Between two 0.3 mm aluminium skins, this piece gives one sloping panel of a drone's tail its thickness and stiffness. Take the rudder's hinge line as x 0 and the boom's axis as y 0, with y running up the panel. The panel reaches from x −32 to 71 and ends at a fold near y 497. A rudder 4.9 mm thick at its nose fills the rear from y 18.5 to 380. Its three hinge tabs, 14 mm long, 8 mm wide and 3 mm thick, are bonded in at y 60, 210 and 360. Below, the panel enters a slot 4.1 mm wide, from x 28 to 71 and down to y −3. The air load is about 13 N. Production needs 80 a year.

The skins carry the bending, and the core only has to hold them apart, so it can be mostly air. It is laser-cut from 3 mm plywood, the same thickness as the hinge tabs. With skins and glue the panel is 3.8 mm thick and enters the 4.1 mm slot.

Twenty windows take out about 60% of the area. The strips between them are 4 mm wide, and no window is wider than 29 mm, so the thin skins are backed at close intervals. Round each hinge slot there is another 4 mm of wood above and below, because the rudder's forces enter there.

The cut-out for the rudder stops at x 2.95, which leaves 0.5 mm ahead of its nose. The foot is left solid from the tongue up to the first hinge, where the panel's whole load passes into the boom.

The part in CadQuery (millimetres):

```python
"""Tail core. One sloping panel's; y runs up the panel."""

import math
import cadquery as cq

BOND = 0.1  # glue line
PLY = 3
BOOM_Y = 520
BOOM_Z = -36
TAIL_AFT = 32
TAIL_FORE = 71
TAIL_KNEE = 86
TAIL_Z = 206.5
TAIL_SKIN, TAIL_BEND = 0.3, 1  # the lower skin's inner radius at the knees
TAIL_THICK = PLY + 2 * (BOND + TAIL_SKIN)
TAIL_WEBS, TAIL_RAIL = (60, 110, 160, 210, 260, 310, 360, 386, 438, 490), 4  # the lattice
TAIL_SLOPE = math.degrees(math.atan2(TAIL_Z - BOOM_Z, BOOM_Y - TAIL_KNEE))
RUDDER_FROM = 18.5
RUDDER_TO = 380
RUDDER_GAP = 0.5
TONGUE_X = 28
TONGUE_END = -3
RUDDER_NOSE = 4.9
EYE_TAB = 14
TAIL_HINGES = (60, 210, 360)
HINGE_W = 8


def cos(degrees):
    return math.cos(math.radians(degrees))


def tan(degrees):
    return math.tan(math.radians(degrees))


def pane(x0, x1, y0, y1, radius=0):
    body = cq.Workplane("XY").box(x1 - x0, y1 - y0, PLY, centered=False).translate((x0, y0, 0))
    return body.edges("|Z").fillet(radius) if radius else body


TAIL_EDGE = RUDDER_NOSE / 2 + RUDDER_GAP
TAIL_PANEL = (BOOM_Y - TAIL_KNEE) / cos(TAIL_SLOPE)  # from a boom's axis to the knee
KNEE_R = TAIL_BEND + TAIL_THICK / 2
KNEE_SETBACK = KNEE_R * tan(TAIL_SLOPE / 2)


def tail_notches():
    """Cut from each sloping panel: x from, to; along the panel from, to."""
    return [(-TAIL_AFT - 1, TAIL_EDGE, TONGUE_END - 1, RUDDER_TO), (-TAIL_AFT - 1, TONGUE_X, TONGUE_END - 1, RUDDER_FROM)]


def lattice(x0, y0, y1):
    """One bay's windows, from x0 to the leading edge."""
    count = round((TAIL_FORE - x0) / 34)
    pitch = (TAIL_FORE - x0 - TAIL_RAIL) / count
    return [pane(x0 + TAIL_RAIL + k * pitch, x0 + (k + 1) * pitch, y0, y1, 3) for k in range(count)]


web = lambda y: (HINGE_W * (y in TAIL_HINGES) + TAIL_RAIL * (1 + (y in TAIL_HINGES))) / 2

core = pane(-TAIL_AFT, TAIL_FORE, TONGUE_END, TAIL_PANEL - KNEE_SETBACK)
for notch in tail_notches():
    core = core.cut(pane(*notch))
for y in TAIL_HINGES:
    core = core.cut(pane(0, EYE_TAB + BOND, y - HINGE_W / 2 - BOND, y + HINGE_W / 2 + BOND))
for y0, y1 in zip(TAIL_WEBS, TAIL_WEBS[1:]):
    for window in lattice(-TAIL_AFT if y0 > RUDDER_TO else TAIL_EDGE, y0 + web(y0), y1 - web(y1)):
        core = core.cut(window)

result = core
```
